Along each side of a wheelchair ramp runs a black anodised aluminium curb. It needs a cover that shows the edge clearly and softens knocks, also when the ramp is folded and one curb rests on the other leaf's tread.

1. Datum: y from the leaf's outer edge, z from its underside, x from mid-length.
2. The curb's top is flat from y = 5.5 to 12.5 at z = 48.5. Its outer face slopes to y = 2.3 at z = 24.3, its inner face to y = 14.0.
3. End pieces close the curb at x = ±560.3 (at z = 0), their faces leaning outward at 8°. Their tops are at z = 50, and the cover should run level with them.
4. Fitted at 20 °C, it must not buckle or push on the end pieces at 40 °C.
5. Wheels rub along the inner face.

Quantity: 4,000 a year.

Yellow PVC, extruded with a 1 mm wall, is easy to see, tough and coloured right through, so scuffs don't show bare metal.

Heat decides how it is held. PVC grows about 47 millionths per degree more than aluminium, so each end creeps 560 × 0.000047 × 20 = 0.53 mm. A rigid glue line would fight that. The cap therefore sits 0.5 mm off the curb, on soft foam tape that shears with it, and stops 0.8 mm short of each end piece. The ends are sawn at 8° to match.

The section covers the top and the outer face down to z = 29, where knocks come. On the inner side it has only a 7 mm leg, which wraps the top edge and leaves the lower face to the metal. Its outer edges have a 2.5 mm radius.

The model, in CadQuery:

```python
"""Curb cap. A bumper over the curb's top and outer face."""

from math import radians, tan
import cadquery as cq

LENGTH = 1450
UPRIGHT = 60  # taller than any piece
DECK_T = 0.76
BOTTOM_T = 0.46
CORE_T = 20
WALL, EDGE_R = 1.3, 0.5  # of the curb's extrusion
BOND, JAW_GLUE = 0.1, 0.15  # glue lines inside the leaf; they count toward the height of the curb's foot
BOTTOM_Z = WALL + JAW_GLUE
CORE_Z = BOTTOM_Z + BOTTOM_T + BOND
CORE_TOP = CORE_Z + CORE_T
DECK_Z = CORE_TOP + BOND
RAIL_X = 560
MITRE = 8
BORDER = 20
BORDER_Z = DECK_Z + DECK_T + JAW_GLUE + WALL
CURB_Z, CURB_FOOT, CURB_TOP, CURB_R = 50, (0.8, 15.5), (4, 14), 2.5
CAP_T, CAP_LEG, CAP_Z = 1, 7, 29
CAP_X = RAIL_X - 0.5  # in the sun the cap grows more than the aluminium curb, and needs room at its ends
TIP_X = LENGTH / 2


def curb(inset):
    """The curb's body, so far inside the cap's surface."""
    z, r = CURB_Z - inset, max(CURB_R - inset, EDGE_R)
    return (
        cq.Workplane("YZ")
        .polyline([(CURB_FOOT[0] + inset, BORDER_Z), (CURB_FOOT[1] - inset, BORDER_Z), (CURB_TOP[1] - inset, z), (CURB_TOP[0] + inset, z)])
        .close()
        .extrude(TIP_X, both=True)
        .edges("|X and >Z")
        .fillet(r)
    )


def box(a, b, z0, z1):
    return cq.Workplane("YZ").moveTo(a, z0).rect(b - a, z1 - z0, centered=False).extrude(TIP_X, both=True)


def drafted(a, b, lean):
    """An upright strip, from a to b at z = 0, that narrows as it rises (or widens, with a negative lean)."""
    k = tan(radians(lean)) * UPRIGHT
    return (
        cq.Workplane("XZ")
        .polyline([(a - k, -UPRIGHT), (b + k, -UPRIGHT), (b - k, UPRIGHT), (a + k, UPRIGHT)])
        .close()
        .extrude(BORDER, both=True)
    )


result = (
    curb(0)
    .cut(curb(CAP_T))
    .cut(box(sum(CURB_TOP) / 2, BORDER, 0, CURB_Z - CAP_LEG))
    .cut(box(0, BORDER, 0, CAP_Z))
    .intersect(drafted(-CAP_X, CAP_X, -MITRE))
)
```
